- Job: hold a bolted lifting lug off the side wall of a transformer's case, so that it passes the lid's rim. One each side, 600 a year.
- Heights are from the ground, distances from the wall's outer face, in mm.
- Wall: 2 mm mild steel, flat, backed inside by a steel channel 65 wide and 5 thick, which the lug's bolts also pass through.
- Lug: a flat bar that passes outside the rim, 80 wide below it and narrower above, held by two M12 bolts at 602 and 652 up.
- Lid: its rim's outside stands 3 off the wall and can shift 1 further. Its lower edge is 665 up, and the lid must lift straight off.
- Each bolt wears a rubber sleeve, 17 across and 7 long, which seals between lug and wall once squeezed by about 1.
- The sling pulls 3400 N at 60 degrees, 738.5 up. Its inward part, 1700 N, tips the lug against the pad.
- Outdoors, in rain.

Thickness does two jobs here. The rim can stand 4 mm off the wall, so a 6 mm pad leaves the lug 2 mm clear of it. The same 6 mm stops the 7 mm sleeves after 1 mm of squeeze, however hard the bolts are tightened.

The pad is laser cut from S235 plate, welded to the wall along its sides and lower edge only, and coated with the case. It is mainly pressed between lug and wall, with the channel behind, so mild steel is enough.

It is 90 wide, 5 more than the lug at each side, and 75 high. The top edge, on which the lug leans, ends at 664.5, half a millimetre under the rim, so the lid needs no notch. No weld may run along that edge, as its bead would hold the rim up; sealant, wiped flush after coating, closes the seam there against rain.

The holes are 18.5 mm. Round a 12 mm bolt that gives each sleeve 934 mm³ of room for its 797 mm³ of rubber, so it can bulge as it shortens. The corners are rounded to 5 mm.

CAD program (CadQuery, mm):

```python
"""Lug pad. A doubler that sets the lifting lug clear of the lid's rim. Its holes take the bolts' seals, and it stops their squeeze.
z = 0 lies on the wall and y points up; the origin is in the pad's middle, 627 above the ground."""

import cadquery as cq

LIFT_CORNER = 5
LIFT_BOLT_ZS = (652, 602)
PAD_W, PAD_T, PAD_END, PAD_HOLE = 90, 6, 12.5, 18.5

pitch = LIFT_BOLT_ZS[0] - LIFT_BOLT_ZS[1]

result = (
    cq.Workplane("XY")
    .rect(PAD_W, pitch + 2 * PAD_END)
    .extrude(PAD_T)
    .edges("|Z")
    .fillet(LIFT_CORNER)
    .faces(">Z")
    .workplane(origin=(0, 0, PAD_T))
    .pushPoints([(0, -pitch / 2), (0, pitch / 2)])
    .hole(PAD_HOLE)
)
```
